At the middle of a skeleton wall clock we need a bright, plain cover that also holds the movement and ties three fixed gears together.

All positions are from the dial centre.
- Gears: flat seats in one plane, each with a tapped M3 hole at radius 70, at twelve, four and eight o'clock.
- Movement: 56 mm square, behind the cover. Its M8 bush comes through the centre and is 11 mm long. A 1.5 mm rubber washer, a 1.6 mm front washer and a 2.5 mm nut share it.
- To be hidden as well: a hanger's fork that reaches out to radius 69.
- Two stud heads, 15 mm across, stand at radius 83.5 in front of the same plane.

It carries the movement, cell and hands, under 100 g together. Indoor use, wiped with a cloth, 1,500 a year.

The neighbours leave a narrow band for the radius. The hanger and the screws need more than 70 mm, and the stud heads begin at 76. I take 75, which leaves 3.3 mm of metal outside each screw hole and a 1 mm gap to the heads.

A flat piece with four holes needs no mould, so it is laser cut from aluminium 5052-H32 sheet, then polished and nickel plated. At 1.5 mm thick it is ample for under 1 N of weight. With the washers and nut it uses 7.1 mm of the 11 mm bush.

All holes are plain clearance holes: 8.5 mm for the bush and 3.4 mm for the M3 screws. The threads are in the gears, where there is depth for them. The face has no other features, so the polish can run unbroken.

The model, in CadQuery:

```python
"""Disc."""

from math import cos, radians, sin
import cadquery as cq

GEAR_ANGLE = 120
DISC_R, DISC_SCREW_R = 75, 70
DISC_T, DISC_HOLE = 1.5, 8.5
M3_CLEAR = 3.4


def polar(r, angle, origin=(0, 0)):
    """The point at r from the dial's centre, clockwise from twelve, seen from origin."""
    return (r * sin(radians(angle)) - origin[0], r * cos(radians(angle)) - origin[1])


DISC_SCREWS = [polar(DISC_SCREW_R, a) for a in (0, GEAR_ANGLE, -GEAR_ANGLE)]

disc = (
    cq.Workplane("XY")
    .circle(DISC_R)
    .circle(DISC_HOLE / 2)
    .pushPoints(DISC_SCREWS)
    .circle(M3_CLEAR / 2)
    .extrude(DISC_T)
)

result = disc
```
